The coolant tank on our portable drilling machine needs a cap for its filler, 2,000 a year. The tank is blown in HDPE and holds about half a litre, which runs down to the cutter by gravity alone, so air has to follow as it empties.

The filler neck has an outside thread of 24 mm with a coarse pitch of 3 mm, 10 mm long from the rim. Take the rim as the datum: the tank's top surface lies 12.5 mm below it, and the cap must not touch that surface before it closes on the rim.

People open it by hand on site, often with wet or oily fingers. It sees water-based coolant, dust and weather from -10 to 40 °C. There is no pressure inside, and the tank is taken off before the machine works on its side.

With a tight cap the tank would soon stop running, as nothing could replace the coolant. A 1.2 mm hole through the roof lets the air in and is small enough to keep most dust out.

The cap is moulded in PP, which coolant doesn't attack. Its thread matches the neck's 24 x 3 mm, and the core that forms it unscrews from the mould.

Inside it is 11.5 mm deep. The roof therefore lands on the neck's rim while the skirt is still 1 mm above the tank. The neck's 10 mm of thread give 10 / 3 = 3.3 turns of hold.

Outside it measures 30 mm, which leaves a wall of 3 mm round the thread; the roof is 2.5 mm. For wet fingers there are 24 grooves round the skirt, about 0.5 mm deep. They start 2 mm above the lower edge, which stays a plain ring, and run out at the top, so they draw with the mould. The skirt tapers by 0.5 mm for the same reason.

The part in build123d (millimetres):

```python
"""Tank cap. z = 0 is the skirt's lower edge and z points up; the neck's rim meets the roof at z = 11.5."""

import math
from build123d import *

X = Vector(1, 0, 0)
Z = Vector(0, 0, 1)
CUT = Mode.SUBTRACT
STANDING = (Align.CENTER, Align.CENTER, Align.MIN)
DRAFT = 1
TANK_CAP_D = 30
TANK_CAP_H = 14
FILLER_D = 24
TANK_CAP_T = 2.5


def post(d, at, length, way=Z, mode=Mode.ADD):
    """A cylinder that starts at a point."""
    with Locations(Plane(Vector(at), z_dir=way)):
        Cylinder(d / 2, length, align=STANDING, mode=mode)


def bore(d, at, depth, way=Z):
    post(d, at, depth, way, CUT)


def boss(d, at, length, way=Z, draft=DRAFT, mode=Mode.ADD):
    """A drafted cylinder, d across where it starts."""
    with Locations(Plane(Vector(at), z_dir=way)):
        Cone(d / 2, d / 2 - length * math.tan(math.radians(draft)), length, align=STANDING, mode=mode)


def outline(plane, *corners):
    """A polygon of (u, v) or (u, v, corner radius)."""
    points = [c[:2] for c in corners]
    if sum(a[0] * b[1] - b[0] * a[1] for a, b in zip(points, points[1:] + points[:1])) < 0:
        points.reverse()
    with BuildSketch(plane) as sketch:
        Polygon(*points, align=None)
        for u, v, r in (c for c in corners if len(c) > 2):
            fillet(sketch.vertices().sort_by_distance((u, v, 0))[0], r)
    return sketch.sketch


def turned(*profile, mode=Mode.ADD):
    """A closed profile of (diameter, z) or (diameter, z, corner radius), turned about z."""
    revolve(outline(Plane.XZ, *((p[0] / 2, *p[1:]) for p in profile)), Axis.Z, mode=mode)


roof = TANK_CAP_H - TANK_CAP_T
with BuildPart() as cap:
    turned((FILLER_D, 0), (TANK_CAP_D, 0), (TANK_CAP_D - 0.5, TANK_CAP_H, 1.5), (0, TANK_CAP_H), (0, roof), (FILLER_D, roof))
    for angle in range(0, 360, 15):
        boss(1.8, X.rotate(Axis.Z, angle) * (TANK_CAP_D / 2 + 0.4) + Z * 2, TANK_CAP_H, draft=-DRAFT, mode=CUT)
    bore(1.2, (0, 0, 0), TANK_CAP_H)  # vent

result = cap.part
```
